We need 200 a year of a pin that takes hold of a lathe dog's tail without any play, so that the work follows a dividing spindle both ways. The tails are up to 9 mm thick and point outward from the axis.

The pin stands on a driver bar 20 mm thick, in a slot 8.5 mm wide along which it is set to suit the dog, with at least 30 mm free behind the bar. The tail has to be held firmly whatever its thickness. The greatest side force is 560 N, acting about 17 mm above the bar: it comes from 20 N m on the spindle with the pin at the slot's inner end, 36 mm from the axis. Users move and tighten it by hand tools, among oil and chips.

Play is the enemy here, so a plain round pin will not do: the dog could rock from one side of it to the other. I use a fork with a clamp screw. It is turned from 11SMnPb30 with its shank in one piece, then slotted and cross drilled.

The head is 24 mm across and 24 mm high. A slot 10 mm wide and 16 mm deep admits a 9 mm tail and leaves 7 mm of metal each side. An M6 thread enters one side 17 mm above the bar, and its screw presses the tail against the other.

The M8 shank is 31 mm long, which passes the bar, a washer and a nut with 2.6 mm to spare. Friction under the head holds the pin: 560 N at a coefficient of 0.15 needs 3.7 kN of nut force, or about 102 MPa in the M8 thread. The wide head also resists tipping.

The part in CadQuery (millimetres):

```python
"""Drive pin."""

import cadquery as cq

DRIVER = (146, 44, 20)
PIN_D = 24
PIN_L = 24
FORK_W, FORK_DEEP, FORK_SCREW = 10, 16, 17  # takes the tail of the work's dog, which a screw clamps


def drive_pin_blank():
    shank = (
        cq.Workplane("XY")
        .circle(8 / 2)
        .extrude(-(DRIVER[2] + 11))
        .faces("<Z").edges().chamfer(0.8)
    )
    head = (
        cq.Workplane("XY")
        .circle(PIN_D / 2)
        .extrude(PIN_L)
        .faces("<Z").edges().chamfer(0.5)
        .faces(">Z").edges().chamfer(1)
    )
    return head.union(shank)


fork = cq.Workplane("XY", origin=(0, 0, PIN_L - FORK_DEEP)).box(
    2 * PIN_D, FORK_W, FORK_DEEP, centered=(True, True, False)
)
screw_hole = cq.Workplane("XZ", origin=(0, 0, FORK_SCREW)).circle(3).extrude(PIN_D / 2)

result = drive_pin_blank().cut(fork).cut(screw_hole)
```
